- The upright face of a hand-pushed sliding door on a machine tool; it stops chips and coolant.
- Datum: outer face, lower leading corner.
- Shut, it reaches from the middle of the opening to just behind a fixed wall, whose edge is 1,800 away.
- It rolls on two carriages, centred 173 and 1,653 from the leading edge and 65 behind the face. Each takes two M10, 70 apart.
- A 12 mm lock bolt rises into it 22 from the leading edge, 65 behind the face.
- The window shows 1,220 × 1,100, from 483 along and 760 up. Its frame takes eight M6 round a 1,255 × 1,135 rectangle.
- Handle: two M8, 48 along, 820 and 1,720 up.
- A roof joins its top at 3,650. Ribs are welded in later.
- Eight a year.

The leaf is one tray of 2.66 mild steel, laser-cut with all its holes and folded on four sides. Flat, it measures about 2,070 × 3,900, which is wider than the 2,000 of stock sheet. So the blank is first butt-welded from two sheets and the seam ground flush; it runs upright, 350 from the leading edge, clear of the window's frame and of all holes. It is 1,826 long, so the trailing edge laps about 26 behind the fixed wall, and 3,650 high to meet the roof.

The flanges are 130 deep. That puts the carriages and the lock's bolt in the middle of the lower flange, 65 behind the face, and gives the ribs a frame to sit in. The long folds have an inside radius of 8.

The window is cut straight through the face. Its screw holes are 7 for M6, because eight screws so far apart need room for error. The carriages' holes are 11 and the handle's 9.

A 14 hole in the lower flange takes the lock bolt with 1 all round. Its twin at the trailing end has no use on this leaf.

CAD program (OpenSCAD, mm):

```openscad
// Door leaf.

$fn = 96;

LENGTH = 7200;
DOOR_STROKE = 1630;
SHEET = 2.66;
PANEL_BEND = 8;
DOOR_L = 1826;
DOOR_Y = 1056;
DOOR_D = 130;
DOOR_Z = [810, 4460];
WINDOW_Y = [-790, 430];
WINDOW_Z = [1570, 2670];
PANE_LAP = 35;
HANDLE_Y = 865;
HANDLE_Z = 2080;
HANDLE_L = 900;
CARRIAGE_Y = 740;
GUARD_LOCK_Y = 23;
LOCK_BOLT = 12;
SIDES = [-1, 1];

WINDOW_W = WINDOW_Y[1] - WINDOW_Y[0];
WINDOW_H = WINDOW_Z[1] - WINDOW_Z[0];
WINDOW_HOLE = 7;     // M6; wider holes, where the screws of a sheet stand far apart
HANDLE_HOLE = 9;     // M8
CARRIAGE_HOLE = 11;  // M10
LOCK_Y = LENGTH / 2 - GUARD_LOCK_Y - DOOR_Y - DOOR_STROKE;  // at each door's leading edge

eps = 0.01;

// y from the door's middle toward its leading edge, and z from the floor, as x and y on the leaf.
function leaf_x(y) = DOOR_L / 2 - y;
function leaf_y(z) = z - DOOR_Z[0];

// A rectangle from the origin with its two lower corners rounded.
module round_bottom(width, depth, r) {
    hull() {
        for (x = [r, width - r])
            translate([x, r]) circle(r);
        translate([0, r]) square([width, depth - r]);
    }
}

// Section of a sheet with both edges folded up; radius is the inside one.
module channel(width, depth, t, radius) {
    difference() {
        round_bottom(width, depth, radius + t);
        translate([t, t]) round_bottom(width - 2 * t, depth - t + 1, radius);
    }
}

// A panel on z = 0 from the origin, with four flanges folded up and relieved corners.
module tray(width, height, depth, t, radius) {
    relief = radius + t + 0.5;
    translate([0, height - relief, 0])
        rotate([90, 0, 0])
            linear_extrude(height - 2 * relief)
                channel(width, depth, t, radius);
    translate([relief, 0, 0])
        rotate([90, 0, 90])
            linear_extrude(width - 2 * relief)
                channel(height, depth, t, radius);
}

// A hole through the panel.
module panel_hole(x, y, d) {
    translate([x, y, -eps])
        cylinder(d = d, h = SHEET + 2 * eps);
}

// A hole through the middle of the lower flange.
module flange_hole(x, d) {
    translate([x, SHEET + eps, DOOR_D / 2])
        rotate([90, 0, 0])
            cylinder(d = d, h = SHEET + 2 * eps);
}

difference() {
    tray(DOOR_L, DOOR_Z[1] - DOOR_Z[0], DOOR_D, SHEET, PANEL_BEND);

    // window and its screws
    translate([leaf_x(WINDOW_Y[1]), leaf_y(WINDOW_Z[0]), -eps])
        cube([WINDOW_W, WINDOW_H, SHEET + 2 * eps]);
    for (u = [-1, 0, 1], v = [-1, 0, 1])
        if (u != 0 || v != 0)
            panel_hole(leaf_x((WINDOW_Y[0] + WINDOW_Y[1]) / 2) + u * (WINDOW_W + PANE_LAP) / 2,
                       leaf_y((WINDOW_Z[0] + WINDOW_Z[1]) / 2) + v * (WINDOW_H + PANE_LAP) / 2,
                       WINDOW_HOLE);

    // handle, on the door's leading edge
    for (s = SIDES)
        panel_hole(leaf_x(HANDLE_Y), leaf_y(HANDLE_Z) + s * HANDLE_L / 2, HANDLE_HOLE);

    // lower carriages
    for (side = SIDES, s = SIDES)
        flange_hole(leaf_x(side * CARRIAGE_Y) + s * 35, CARRIAGE_HOLE);

    // for the guard lock
    for (s = SIDES)
        flange_hole(leaf_x(s * LOCK_Y), LOCK_BOLT + 2);
}
```
